An RF generator sheds its heat into a 12 mm aluminium plate, 208 mm wide and 360 mm long. This part carries the water through that plate. Places are from the plate's midline and front edge.

- Heat: 2 kW at worst. The four hottest devices sit on the lower face, 56 mm from the front edge, 22 and 66 mm to each side.
- Bedding: a round-bottomed groove in the lower face will be milled to suit, 0.1 mm clear all round and filled with epoxy of 1 W/mK. Allow at most 10 K across the epoxy. Nothing may stand out of the face.
- Ends: both point rearward, 66 mm to each side, 412 mm from the front edge. Brass hose fittings, bored to suit, are brazed over the last 8 mm. The fittings are held against twisting elsewhere.
- Water: 8 L/min, up to 6.9 bar and 30 °C, from a copper and brass loop. It may touch no other metal.
- No joint other than those two.
- 800 a year.

Soft copper suits the water loop and bends without joints, so one unbroken tube makes the whole circuit. It is 10 mm outside and 8 mm inside, and it fits in the 12 mm plate with metal left above the groove.

Four straight lanes, 44 mm apart, pass right above the four hot devices. Three half-turns of 22 mm radius join them. That is 2.2 tube diameters, and a single radius means a single bending tool. An even number of lanes brings both ends out at the rear.

About 1.44 m of tube lies in the plate. The groove's round bottom wraps half of it, or π x 5 mm x 1.44 m = 0.023 m². Through 0.1 mm of epoxy, 2 kW then costs about 9 K. That is the mean, for heat spread evenly along the tube. Near the four hot devices more heat enters per mm, and 13% above the mean already makes 10 K (10 / 8.8). The limit is thus not shown to be met there, and the drop beside those devices must be measured.

At 6.9 bar the wall sees 0.69 x 4 / 1 = 2.8 MPa. The water runs at 2.7 m/s (8 L/min through 50 mm²). That is fast for soft copper, so wear at the bends must be tested.

CAD program (build123d, mm):

```python
"""Water tube. y runs rearward, with the plate's front edge at y = 90; the tube's axis lies at z = 0."""

from build123d import *

TUBE = 10
TUBE_WALL = 1
TUBE_R = 22
LANES = [k * TUBE_R for k in (-3, -1, 1, 3)]
TURN_FRONT = 122
TURN_REAR = 410
TUBE_END = 502
CUT = Mode.SUBTRACT


def water_path():
    a, b, c, d = LANES
    with BuildLine() as path:
        Line((a, TUBE_END), (a, TURN_FRONT))
        CenterArc((a + TUBE_R, TURN_FRONT), TUBE_R, 180, 180)
        Line((b, TURN_FRONT), (b, TURN_REAR))
        CenterArc((0, TURN_REAR), TUBE_R, 180, -180)
        Line((c, TURN_REAR), (c, TURN_FRONT))
        CenterArc((c + TUBE_R, TURN_FRONT), TUBE_R, 180, 180)
        Line((d, TURN_FRONT), (d, TUBE_END))
    return path.wire()


with BuildPart() as tube:
    with BuildSketch(Plane.XZ.offset(-TUBE_END)), Locations((LANES[0], 0)):
        Circle(TUBE / 2)
        Circle(TUBE / 2 - TUBE_WALL, mode=CUT)
    sweep(path=water_path())

result = tube.part
```
